Closes the top of a drone's exchangeable battery. Datum: the middle of the case, at the top of its screw posts.

- Case: 234.8 x 214.8 mm inside at this height; its rim stands 6.5 mm above the datum, and a flat plate of the drone rests on it.
- Under that plate hang two M3 lock nuts, 4 mm high, at 50 mm each way across and 50 mm along, on the connector's side, and four screw heads, 3 mm high, near the middle.
- Four posts for 2.9 mm tapping screws at 60 mm each way across and 101 mm each way along; heads 2.4 mm high.
- In the middle a round boss, 16 mm in diameter, comes up through the lid.
- A connector nose, 34 x 10 mm, comes up at 92 mm left and 99 mm along.
- Two soft battery blocks, 3.8 kg together, end 1 mm below the datum. A jolt of 3 g throws 112 N against the lid.
- It must not burn. 200 a year.

There are only 6.5 mm for lid, screw heads and whatever the lid bends under a jolt, so it must be thin and stiff. A flat 2 mm sheet of 5052 aluminium does that once two of the drone's nuts are lower, and can't burn.

Taken as a beam 202 mm long between the rows of screws, it sees 112 x 202 / 8 = 2,830 N mm, or 20 MPa beside the middle hole, and bows by about 1.1 mm. There are 4.5 mm above it to the plate and 1.5 mm to the screw heads, but only 0.5 mm to the two lock nuts, where it bows by about 0.8 mm: a jolt drives it against them. Holes in the lid would clear them, but bare the soft cells. So the drone's designer is asked for thin M3 nuts there, 1.8 mm high and set with thread lock, on studs that end 2 mm below the plate. That leaves 2.5 mm, of which a jolt takes 0.8 mm; the lid stays whole and relies on these nuts. Plastic of the same thickness would bow some thirty times as far and strike the plate.

The outline is 234.4 x 214.4 mm, about 0.2 mm clear all round. The 16.6 mm hole and the 34.4 x 10.4 mm window leave similar gaps at boss and connector. With 2.4 mm heads on 2 mm of sheet, everything stays under the rim.

The laser cuts all of it in one go. The weak point is the 1 mm to the soft cells, which needs padding.

The model, in CadQuery:

```python
"""Pack lid."""

import cadquery as cq


def four(x, y):
    return [(x, y), (-x, y), (-x, -y), (x, -y)]


PLATE_T = 2
PACK_W = 240
PACK_L = 220
PACK_WALL = 2.5
PACK_SCREWS = four(60, 101)
CONTACT_AT = (-92, 99)
FLIGHT_PLUG = (40, 6, 9, 12)

window = (
    cq.Workplane("XY")
    .center(*CONTACT_AT)
    .rect(FLIGHT_PLUG[0] - 5.6, 10.4)
    .extrude(PLATE_T)
    .edges("|Z")
    .fillet(1)
)

result = (
    cq.Workplane("XY")
    .rect(PACK_W - 2 * PACK_WALL - 0.6, PACK_L - 2 * PACK_WALL - 0.6)
    .extrude(PLATE_T)
    .edges("|Z")
    .fillet(2.5)
    .faces(">Z")
    .workplane(origin=(0, 0, 0))
    .hole(16.6)
    .pushPoints(PACK_SCREWS)
    .hole(3.2)
    .cut(window)
)
```
